Two chainrings are bolted to a bicycle's crank by four shouldered bolts, and something must hold them apart at each bolt.

- The gap between the rings' tabs is 4.8 mm. The chain is 5.2 mm wide and must not drop in.
- The bolt's shoulder is 9.95 mm across and passes through 10.2 mm holes in both rings.
- The small ring's tabs are 18 mm wide.
- Each bolt takes up to 770 N of drive from the small ring and clamps the stack.
- Dirt, water and chain oil.
- 40,000 a year.

At 40,000 a year this should be one quick cut on the lathe: a plain ring parted off 6061 bar, tumbled and anodised.

Its length of 4.8 mm sets the gap, 0.4 mm less than the chain's width. The 10.1 mm bore slides on the bolt's shoulder, which carries the 770 N from ring to crank; the spacer only keeps the rings apart under the clamp.

An outside of 14 mm gives each ring a bearing face of 72 mm2, nearly 2 mm wide all round and beyond the edge of the 10.2 mm holes. It stays 2 mm inside the tabs' edges.

The model, in CadQuery:

```python
"""Chainring spacer."""

import cadquery as cq

RING_GAP = 4.8
RING_SHOULDER = (10, 12)

result = (
    cq.Workplane("XY")
    .circle(14 / 2)
    .circle((RING_SHOULDER[0] + 0.1) / 2)
    .extrude(RING_GAP)
)
```
